Two of these pieces, exactly alike, close face to face round a ceramic tube to make one live terminal of a power resistor. Dimensions are from the tube's axis and the terminal's midplane.

- Tube seat: 24 mm diameter, ±0.24 as fired, growing 8 ppm/K. The pair must stay tight up to 145 °C.
- The two pieces meet on a plane through the axis.
- Lead: ring terminal on an M4 screw, centred 29 mm from the axis.
- A 0.9 × 0.4 mm resistance ribbon is joined to the outside of the ring and needs 8 mm to lie on.
- A hard insulating covering reaches 20.5 mm from the axis on the lead side and on the opposite side. On the opposite side it must cover all metal by 2 mm.
- An earthed foot stands 10.75 mm from the midplane; keep 5.5 mm clear.
- Pull at the screw: 20 N, outward or square to the meeting plane.
- Current: 2.7 A steady, 24 A for 0.2 s.

Quantity: 80,000 a year.

Staying tight on an unground tube settles this piece. The half ring is formed to 11.8 mm inside radius, 0.2 less than the nominal seat and more than the 0.12 by which the seat's radius strays. Closing the flat lug and tab against the twin draws the pair tight, and spot welds keep it so.

Stainless 430 grows 10.5 ppm/K. Over 120 K it outgrows the ceramic by only 0.03%.

It is blanked from 0.8 mm strip and formed on a multi-slide, with 0.8 mm inside bends. The ring is 5.5 mm wide: 24 A in 4.4 mm² is 5.5 A/mm², harmless for 0.2 s.

The lug widens to 8.5 mm round a 4.5 mm hole, leaving 2 mm at each side and 6.5 mm to the foot. A 20 N pull square to the pair, 8.5 mm above the covering, gives 94 MPa. The tab stops at 18.5 mm, so 2 mm of covering closes over it.

CAD program (FreeCAD, mm):

```python
"""Terminal band.

Drawn about the tube's axis, along z, with the terminal's midplane at z = 0 and the lug toward -x.
Last, it is set in its place in the resistor: axis along x and 30 above the mounting panel (z = 0),
midplane at x = 80.75 from the tube's middle, lug up.
"""

import math

import FreeCAD as App
import Part
from FreeCAD import Vector

AXIS_H = 30  # above the panel
TUBE_D = 28
WAIST_D, WAIST_L = 24, 171  # sunk, so that the thick cement lies nearly flush with the ends
TUBE_R, WAIST_R = TUBE_D / 2, WAIST_D / 2
BAND_T, BAND_W, BAND_BEND_R, BAND_CORNER_R = 0.8, 5.5, 0.8, 0.6
BAND_GRIP = 0.2  # on the radius, more than the fired tube strays: the electrodes draw each band tight
LUG_W, LUG_H, LUG_TIP_R = 8.5, 29, 5.5
LUG_HOLE = 4.5  # ISO 273 clearance for the M4 screw of a ring terminal
NECK_H, TAB_H = 19, 18.5
BAND_R = WAIST_R - BAND_GRIP
ROOT_H = math.sqrt((BAND_R + BAND_T + BAND_BEND_R) ** 2 - (BAND_T + BAND_BEND_R) ** 2)  # where lug and tab turn into the ring
ROOT_ARC = math.atan(ROOT_H / (BAND_T + BAND_BEND_R))
COVER = 2  # the thinnest that cement can be poured
BAND_Z = (WAIST_L - BAND_W) / 2 - COVER  # its edge is 8 from the foot; 400 V asks 6.3 of creepage
LYING = App.Placement(Vector(0, 0, AXIS_H), App.Rotation(Vector(0, 1, 0), 90))


def band_line(y):
    """One face of the strip in side view, from neck to tab, y above its underside."""
    z = -BAND_W / 2
    bend_y = BAND_T + BAND_BEND_R
    bend_r = bend_y - y

    def bend_point(side, angle):
        return Vector(side * (ROOT_H - bend_r * math.sin(angle)), bend_y - bend_r * math.cos(angle), z)

    left = [bend_point(-1, a) for a in (0, ROOT_ARC / 2, ROOT_ARC)]
    right = [bend_point(1, a) for a in (ROOT_ARC, ROOT_ARC / 2, 0)]
    return [
        Part.LineSegment(Vector(-NECK_H, y, z), left[0]).toShape(),
        Part.Arc(*left).toShape(),
        Part.Arc(left[2], Vector(0, BAND_R + y, z), right[0]).toShape(),
        Part.Arc(*right).toShape(),
        Part.LineSegment(right[2], Vector(TAB_H, y, z)).toShape(),
    ]


def make_band():
    neck_end, tab_end = [
        Part.LineSegment(Vector(x, 0, -BAND_W / 2), Vector(x, BAND_T, -BAND_W / 2)).toShape()
        for x in (-NECK_H, TAB_H)
    ]
    outline = Part.Wire(band_line(0) + [tab_end] + band_line(BAND_T)[::-1] + [neck_end])
    strip = Part.Face(outline).extrude(Vector(0, 0, BAND_W))

    tip_x = -LUG_H - math.sqrt(LUG_TIP_R ** 2 - (LUG_W / 2) ** 2)
    a = Vector(tip_x, 0, -LUG_W / 2)
    b = Vector(-NECK_H, 0, -LUG_W / 2)
    c = Vector(-NECK_H, 0, LUG_W / 2)
    d = Vector(tip_x, 0, LUG_W / 2)
    outline = Part.Wire([
        Part.LineSegment(a, b).toShape(),
        Part.LineSegment(b, c).toShape(),
        Part.LineSegment(c, d).toShape(),
        Part.Arc(d, Vector(-LUG_H - LUG_TIP_R, 0, 0), a).toShape(),
    ])
    lug = Part.Face(outline).extrude(Vector(0, BAND_T, 0))

    band = strip.fuse(lug).removeSplitter()
    corners = [e for e in band.Edges if e.BoundBox.YLength > BAND_T / 2 and abs(e.CenterOfMass.x) > TUBE_R]
    band = band.makeFillet(BAND_CORNER_R, corners)
    hole = Part.makeCylinder(LUG_HOLE / 2, BAND_T + 2, Vector(-LUG_H, -1, 0), Vector(0, 1, 0))
    return band.cut(hole)


band = make_band()

pose = LYING * App.Placement(Vector(0, 0, BAND_Z), App.Rotation())
result = band.transformed(pose.toMatrix())
Part.show(result)
```
